- Seals a motor's connector box to the flat top of its frame against splashed water and oil.
- The box is 32.4 mm square at its foot. Datum: its centre.
- Four metal feet, 5.4 mm across, stand at (±11.5, ±11.5) and carry M3 screws. They rest in bare seats of the frame, 6.5 mm across and 0.2 mm deep, and hold a gap of 0.8 mm all round.
- The box presses the rubber with a rim 2.7 mm wide, which widens at each foot to a boss of 3.4 mm radius about the foot's centre.
- Inside the box the frame has a 14 mm hole for a plug, 5.5 mm from the centre toward the motor's rear, and an earth terminal 6 mm across, 6 mm from the centre the other way. Both must stay clear.
- 3,000 a year.

The feet already set the gap, so the rubber only has to be a little thicker: a 1 mm sheet closed to 0.8 mm is squeezed by 20 %, however hard the screws are pulled. NBR stands oil, and a flat shape comes straight off a steel-rule die.

The outline is 32 mm square, 0.2 mm inside the box's edge all round. The opening is 26 mm across, which leaves a 3 mm strip along each side and clears the plug's hole, whose edge is 12.5 mm from the centre.

At the corners the rubber widens round the feet. Their holes are 5.8 mm, so metal meets metal without pinching the sheet, and 1.6 mm of rubber remains both inside and outside each hole. Not all of it is pressed. The frame's seat takes the first 0.35 mm, which leaves 1.25 mm outside the hole; inside it the box's boss ends so soon that only 0.15 mm is pressed. That is too little to stop water that creeps down a screw and out under its foot. So the box's designer is asked to enlarge its bosses from 3.4 to 4.5 mm radius, the same as the rubber's; then 1.25 mm is pressed on both sides, and the bosses stay 1.5 mm clear of the plug's hole. The gasket is drawn for these larger bosses and seals the screws only with them.

The model, in build123d:

```python
"""Box gasket."""

from build123d import *

GASKET_T = 1
BOX_W = 32
FOOT_HOLE = 5.8
SHELL_14S = dict(flange=30.2, holes=23, thread=22.2, tpi=20, height=14.4, bore=17.4, rear=19)


def corners(x, y):
    return [(x, y), (-x, y), (-x, -y), (x, -y)]


def cross_opening(width, holes, boss_r, plane=Plane.XY):
    """A square opening that leaves a boss round each corner screw."""
    with BuildSketch(plane) as opening:
        Rectangle(width, width)
        with GridLocations(holes + width, holes + width, 2, 2):
            RectangleRounded(width + 2 * boss_r, width + 2 * boss_r, boss_r, mode=Mode.SUBTRACT)
        fillet(opening.vertices().filter_by(lambda v: max(abs(v.X), abs(v.Y)) > width / 2 - 0.01), 1.2)
    return opening.sketch


BOX_SCREWS = corners(SHELL_14S["holes"] / 2, SHELL_14S["holes"] / 2)


def box_gasket_opening():
    return cross_opening(BOX_W - 6, SHELL_14S["holes"], 4.5)


with BuildPart() as gasket:
    with BuildSketch():
        RectangleRounded(BOX_W, BOX_W, 1.2)
        add(box_gasket_opening(), mode=Mode.SUBTRACT)
        with Locations(BOX_SCREWS):
            Circle(FOOT_HOLE / 2, mode=Mode.SUBTRACT)
    extrude(amount=GASKET_T)

result = gasket.part
```
